An actuator opens a payload latch under water by pushing this rod down 10 mm. The rod drives two hooks through links.

Datum: the underside of the guide sleeve, on the rod's axis, latch shut.
- The bronze sleeve has a 16 mm bore and runs 66 mm up. The rod must stop against its underside when shut.
- A collar, 12 mm thick with a 12.5 mm bore, has its underside 76 mm up. The actuator's ram is above it, with an M12 thread 22 mm deep, and clamps it.
- Two 8 mm link pins lie across the rod, 12 mm each side of the axis and 10 mm down. The links run in pairs, 12.3 mm apart.
- A proximity switch looks down from 0.5 mm above the datum, 27 mm from the axis in line with the pins. It must see steel only when shut.
- The slot round the links is 23 mm wide.

Push: 2,500 N. Sea water to 200 m. Four a year.

Everything except the link joint is round, so the rod is turned from 316 and its head milled flat on two sides.

- **Head:** a 12 mm blade, 20 mm deep, which fits between the links. Its top is the stop against the sleeve.
- **Switch target:** the top 6 mm of the blade is 62 mm wide, so it reaches under the switch at 27 mm. Below, the blade narrows to 44 mm.
- **Pin holes:** 8.1 mm, so the pins turn freely. At 1,250 N each, the bearing pressure is 1,250 / (8 × 12) = 13 MPa.
- **Shank:** 15.88 mm in the 16 mm bore, loose enough to slide in sea water. It ends 76 mm up in a shoulder for the collar.
- **Thread:** M12, 28 mm long: 12 mm through the collar and 16 mm into the ram. The ram clamps the collar on the shoulder, so the push goes through collar and shoulder, and the thread holds them together.

The model, in FreeCAD:

```python
"""Latch rod. Its origin is at the top of its head, which stops on the sleeve."""

import FreeCAD as App
import Part
from FreeCAD import Vector


def section(points):
    """The half section (r, z) of a round piece."""
    corners = [Vector(r, 0, z) for r, z in points]
    return Part.Face(Part.makePolygon(corners + corners[:1]))


PIVOT_Z = 18
LINK_Y = 12
LINK_L = 30
PIN_D = 8
STROKE = 10
HOOK_T = 12
PIN_PLAY = 0.1
LATCH_ROOF = 58
ROD_D = 16
ROD_HEAD = 44
ROD_TARGET = (62, 6)
SLEEVE_TOP = 124
COLLAR_Z, COLLAR_T, ROD_THREAD = SLEEVE_TOP + STROKE, 12, 16


def latch_rod_section(lead=0.5):
    length = COLLAR_Z - LATCH_ROOF
    start = 2 * (PIVOT_Z + LINK_L - LATCH_ROOF)
    end = length + COLLAR_T + ROD_THREAD
    head, target, shank, thread = ROD_HEAD / 2, ROD_TARGET[0] / 2, (ROD_D - 0.12) / 2, 12 / 2
    return section([
        (0, start),
        (head - lead, start),
        (head, start + lead),
        (head, -ROD_TARGET[1]),
        (target - lead, -ROD_TARGET[1]),
        (target, -ROD_TARGET[1] + lead),
        (target, -lead),
        (target - lead, 0),
        (shank, 0),
        (shank, length - lead),
        (shank - lead, length),
        (thread, length),
        (thread, end - lead),
        (thread - lead, end),
        (0, end),
    ])


pin = PIVOT_Z + LINK_L - LATCH_ROOF
rod = latch_rod_section().revolve(Vector(0, 0, 0), Vector(0, 0, 1), 360)
cuts = [Part.makeBox(30, 70, -2 * pin, Vector(x, -35, 2 * pin)) for x in (-HOOK_T / 2 - 30, HOOK_T / 2)]
cuts += [
    Part.makeCylinder((PIN_D + PIN_PLAY) / 2, HOOK_T + 4, Vector(-HOOK_T / 2 - 2, k * LINK_Y, pin), Vector(1, 0, 0))
    for k in (-1, 1)
]
for tool in cuts:
    rod = rod.cut(tool)

result = rod.removeSplitter()
Part.show(result)
```
